- Holds a satellite's two fill valves up through its top skin, and must not chill them: skin −20 °C, valves heated.
- Datum: underside, midway between the valves, mm.
- Valves: 37.2 apart. Tail M12 × 1, 33 long, with a 6 mm nut; hexagon 17 across flats, 7 high, seated at height 15.
- Below: two spacers with M5 threads, 80 apart on the valves' line.
- Skin: from height 12 to 15, with an oblong opening 29 wide round the valves. A 2 mm rubber seal on it has an opening 25 wide.
- Caps and couplings are turned with up to 10 N·m while only one hand is free.
- Hydrazine may drip on it.
- One a year.

A metal shelf would carry the valves' heat away, so I mill it from glass-filled PPS. Its stand against hydrazine needs a soak test.

The foot is 5 mm thick and 106 × 26 mm, with a screw hole at each end. From it an oblong block rises to 19 mm. At 26 mm wide it clears the skin by 1.5 mm a side and squeezes the seal by 0.5 mm.

Two hexagon pockets in the top, 17.2 mm across flats and 4 mm deep, key the hexagons, so no second spanner is needed. Each has a corner toward its end of the block. A 2 mm drill, set 9 mm from the valve's axis, relieves all the corners and leaves at least 3 mm of wall. At 10 N·m each of a pocket's six flats takes about 10,000 / (6 × 4.1) = 0.4 kN. Taken 2 mm up and spread over 8 mm of wall, it gives 400 × 2 / (8 × 3² / 6) = 67 MPa. The nuts clamp through 15 mm of solid plastic.

A plain groove along the top would be quicker to mill, but a hexagon would push each of its walls at one corner only, with about 10,000 / 9.8 = 1 kN. Where the block's round ends leave 3.4 mm of wall, that gives 1,000 × 2 / (8 × 3.4² / 6) = 130 MPa, and milled glass-filled PPS can break at little more. The groove would also be open at both ends. There the seal would only lap its floor by 0.5 mm, and let a spill into the satellite.

With the pockets, 3 mm of wall closes each end, so the seal grips all round. The nuts hold the hexagons tight on the pockets' floors, over the holes.

The part in CadQuery (millimetres):

```python
"""Valve shelf. Holds the fill valves up through the top closure, and keeps them warm. Its two pockets key their hexagons, and take the torque of cap and coupling."""

from math import cos, radians, sin
import cadquery as cq

CLEAR = {2.5: 2.9, 3: 3.4, 4: 4.5, 5: 5.5, 6: 6.6, 8: 9, 12: 13.5}
TANK_PORTS = {"outlet": -22.5, "transducer": -35, "drain": 145, "gas": 170}
FILL_R = 86
FILL_THREAD = 12
FILL_FLATS = 17
SHELF_W = 26
SHELF_T = 5
SHELF_H = 19
SHELF_POCKET = 4
RELIEF_D, RELIEF_R = 2, 9  # the drill for a pocket's corners, and its distance from the pocket's middle
SHELF_BOLTS = [(-40, 0), (40, 0)]

FILL_PITCH = 2 * FILL_R * sin(radians(TANK_PORTS["gas"] - TANK_PORTS["drain"]) / 2)

SHELF_VALVES = [(-FILL_PITCH / 2, 0), (FILL_PITCH / 2, 0)]
RELIEFS = [
    (x + RELIEF_R * cos(radians(a)), y + RELIEF_R * sin(radians(a)))
    for x, y in SHELF_VALVES
    for a in range(0, 360, 60)
]

# An oblong about the two fill valves, on a longer one that takes the bolts.
part = (
    cq.Workplane("XY")
    .slot2D(2 * SHELF_BOLTS[1][0] + SHELF_W, SHELF_W)
    .extrude(SHELF_T)
    .faces(">Z")
    .workplane(origin=(0, 0, 0))
    .slot2D(FILL_PITCH + SHELF_W, SHELF_W)
    .extrude(SHELF_H - SHELF_T)
)

# Pockets with two corners along x, and all six relieved.
part = (
    part.faces(">Z")
    .workplane(origin=(0, 0, 0))
    .pushPoints(SHELF_VALVES)
    .polygon(6, (FILL_FLATS + 0.2) / cos(radians(30)))
    .cutBlind(-SHELF_POCKET)
    .pushPoints(RELIEFS)
    .circle(RELIEF_D / 2)
    .cutBlind(-SHELF_POCKET)
)

part = (
    part.faces(">Z")
    .workplane(origin=(0, 0, 0))
    .pushPoints(SHELF_VALVES)
    .hole(FILL_THREAD + 0.2)
    .pushPoints(SHELF_BOLTS)
    .hole(CLEAR[5])
)

result = part
```
